A light check valve in a pump's inlet needs something to steer its 3.9 mm stem, carry its spring and stop its travel while about 99 m³/h of gas flows past. Taking the flat pad underneath as datum, the part lies over a 46 mm port and is held down in a round recess 60 mm wide and 3.2 mm deep; the shut valve's stem ends at 11.5 mm height and the shoulder to be stopped is at 34 mm, with 10 mm to travel. The spring, 7.5 mm inside and 8.5 mm outside, has a fitted length of 32.5 mm under a face at 35.5 mm. Parts run warm, up to about 84 °C, and 1,200 a year are wanted.

Ring, arms and post come out of one mould in PA6-GF30, which suits the warmth and lets the metal stem slide.

The ring is 59.8 mm across and 3 mm thick, so the recess traps it without screws. Three arms 4 mm wide carry the centre over the port and leave about 1,340 of its 1,660 mm² open. The spring stands on the 3 mm disc at the centre, which gives its 32.5 mm.

The post rises to 24 mm, where the valve's shoulder lands after 10 mm. It tapers from 7 to 6.3 mm and fits inside the spring. Its bore is 4.15 mm at the top and widens downward, so the core pin draws out below and the stem is guided closely only at the top.

The gate sits on a flat 1 mm deep in the rim, where its stub cannot touch the recess.

The model, in OpenSCAD:

```openscad
// Valve guide.

$fn = 180;

DRAFT = 1;
SEAT_Z = 38;
VALVE_T = 2.5;
STEM_D = 4;
VALVE_LIFT = 10;
GUIDE_D = 59.8;
GUIDE_T = 3;
GUIDE_HUB = 7;
GATE_FLAT = 1;
SPRING_PEG_H = 1.5;  // peg on the valve, from its spring face down to its shoulder
GUIDE_H = SEAT_Z - VALVE_T - SPRING_PEG_H - VALVE_LIFT;
VALVE_SPRING_OUTER = 8.5;
eps = 0.01;

// A drafted boss, d across at z0.
module cone(d, z0, z1, draft) {
    rotate_extrude()
        polygon([
            [0, z0],
            [d / 2, z0],
            [d / 2 - abs(z1 - z0) * tan(draft), z1],
            [0, z1]
        ]);
}

module plate_profile() {
    difference() {
        union() {
            difference() {
                circle(d = GUIDE_D);
                circle(r = GUIDE_D / 2 - 4);
            }
            circle(r = VALVE_SPRING_OUTER / 2 + 2);
            for (a = [0, 120, 240])
                rotate(a)
                    translate([GUIDE_D / 4, 0])
                        square([GUIDE_D / 2 - 4, 4], center = true);
        }
        // a flat keeps the gate's vestige off the recess's wall
        translate([GUIDE_D / 2, 0])
            square([2 * GATE_FLAT, GUIDE_D], center = true);
    }
}

difference() {
    union() {
        linear_extrude(GUIDE_T)
            plate_profile();
        cone(GUIDE_HUB, GUIDE_T - eps, GUIDE_H, DRAFT);
    }
    cone(STEM_D + 0.15, GUIDE_H + eps, -eps, -0.5);
}
```
